Below the deck of a hand exoskeleton hangs a post that carries the thumb's drive and lets it tilt. From the middle of the tilt axis, X forward along it: the deck's underside is 37 mm up, where an M4 stud on the centre line pulls an 8.6 × 13 × 4 mm tapped plate against the post from inside, and a 3 mm pin 7 mm from the stud, turned 44° from X toward -Y, away from the hand, limits the swivel; a 3 mm tilt pin runs in two plain bushes, 4.5 mm outside with 0.75 mm flanges, between lugs 25.7 mm apart; a 12 mm wide carrier, its back 9 mm below the axis, must stop at 10° and 95° from hanging, swung away from the hand; and a sensor bracket takes 2.2 mm screws in the rear face, 24 and 31 mm up. The thumb presses with 8 N, or 57 N at motor stall, up to 105 mm ahead and square to the pin; ten a year are needed, for indoor use.

At ten a year this hollow shape is printed, solid, in ASA. It lies on its outer flank, so the layers run along the post and its heel.

The lugs and two flanges leave 24.2 mm; the post is 24 mm long. Its bush seats are reamed in line. At stall the moment is 57 × 105 = 6,000 N mm. The end walls, 20.4 mm apart, take 290 N each from it, and the front one half of the 57 N on top, 320 N in all: 5 MPa with the carrier hanging, but about 320 × 10 / 173 = 18.5 MPa when it is swung out and bends them sideways. That is why they are 3.6 mm thick: at the outer flank's 1.8 mm they would reach about 34 MPa, which is almost the whole 35 MPa along the layers, and leaves too little in hand for a printed post. They grow inward, since the lugs leave no room outside.

The core opens on the hand's side, so the tapped plate can be slid in under an 8.5 mm roof. A shoulder 4.5 mm behind the stud keeps the plate from turning, and also gives the lower bracket screw its depth. A heel reaches 13 mm below the axis and meets the carrier's side at 10°; at 95° the carrier meets the post's flank.

CAD program (CadQuery, mm):

```python
"""Thumb post."""

import math

import cadquery as cq

PILOT = 1.7
PILOT_L = 6.5
PLAY = 0.2  # a side, round printed faces
DECK_T = 5
POST_YAW = 44
STUD_D = 4
POST_ROOF = 8.5
STOP_PIN = 3
STOP_PIN_IN = 7.3
SWIVEL_PIN_R = 7
POST_L, POST_W, POST_WALL, TILT_Z, TILT, TILT_RANGE = 24, 17, 1.8, -42, 40, (-30, 55)
END_WALL = 3.6  # the post's two ends, which the thumb bends sideways
HEEL_L, HEEL_DROP = 21, 13  # stop of the tilt
TILT_PIN = 3
TILT_BUSH = 4.5
TILT_BUSH_L = 5
CARRIER_W = 12
BRACKET_HOLES = [(0, 31), (0, 24)]
POST_TOP = -DECK_T - TILT_Z
SWIVEL_PIN = (
    SWIVEL_PIN_R * math.cos(math.radians(POST_YAW)),
    -SWIVEL_PIN_R * math.sin(math.radians(POST_YAW)),
)

post = (
    cq.Workplane("YZ")
    .moveTo(-POST_W / 2, POST_TOP)
    .lineTo(-POST_W / 2, 0)
    .threePointArc((0, -POST_W / 2), (POST_W / 2, 0))
    .lineTo(POST_W / 2, POST_TOP)
    .close()
    .extrude(POST_L / 2, both=True)
    .faces("<X or >X")
    .edges("not >Z")
    .fillet(1.2)
)

# the carrier meets this heel at one end of its tilt, and the post's flank at the other
carrier = (
    cq.Workplane("XY")
    .box(POST_L, CARRIER_W, HEEL_DROP)
    .translate((0, 0, PLAY - POST_W / 2 - HEEL_DROP / 2))
    .rotate((0, 0, 0), (1, 0, 0), -TILT - TILT_RANGE[0])
)
heel = (
    cq.Workplane("XY", origin=(0, 0, -HEEL_DROP))
    .box(HEEL_L, POST_W / 2, HEEL_DROP, centered=(True, False, False))
    .cut(carrier)
)

# cored from the hand's side
left, right, low, step, high = END_WALL - POST_L / 2, POST_L / 2 - END_WALL, POST_W / 2, BRACKET_HOLES[1][1] - 3, POST_TOP - POST_ROOF
core = (
    cq.Workplane("XZ", origin=(0, POST_WALL - POST_W / 2, 0))
    .polyline([
        (left, low),
        (right, low),
        (right, high),
        (PILOT_L + 1 - POST_L / 2, high),
        (PILOT_L + 1 - POST_L / 2, step),
        (left, step),
    ])
    .close()
    .extrude(-POST_W)
    .edges("|Y")
    .filter(lambda e: e.Center().z < high - 0.01 or e.Center().x > 0)
    .fillet(1.2)  # ends short of the hollow between the bushes
)

# hollow between the bushes
hollow = (
    cq.Workplane("XY", origin=(0, POST_WALL - POST_W / 2, -TILT_PIN))
    .box(POST_L - 2 * TILT_BUSH_L, 11, POST_W / 2 + TILT_PIN, centered=(True, False, False))
    .edges("|Z")
    .fillet(1.5)
)

tilt_bore = cq.Workplane("YZ").circle(TILT_BUSH / 2).extrude(POST_L, both=True)
stud = cq.Workplane("XY", origin=(0, 0, POST_TOP)).circle(STUD_D / 2 + PLAY).extrude(-POST_ROOF)
stop_pin = (
    cq.Workplane("XY", origin=(0, 0, POST_TOP))
    .pushPoints([SWIVEL_PIN])
    .circle(STOP_PIN / 2)
    .extrude(-STOP_PIN_IN)
)
pilots = (
    cq.Workplane("YZ", origin=(-POST_L / 2, 0, 0))
    .pushPoints(BRACKET_HOLES)
    .circle(PILOT / 2)
    .extrude(PILOT_L)
)

result = (
    post.union(heel)
    .cut(core)
    .cut(hollow)
    .cut(tilt_bore)
    .cut(stud)
    .cut(stop_pin)
    .cut(pilots)
)
```
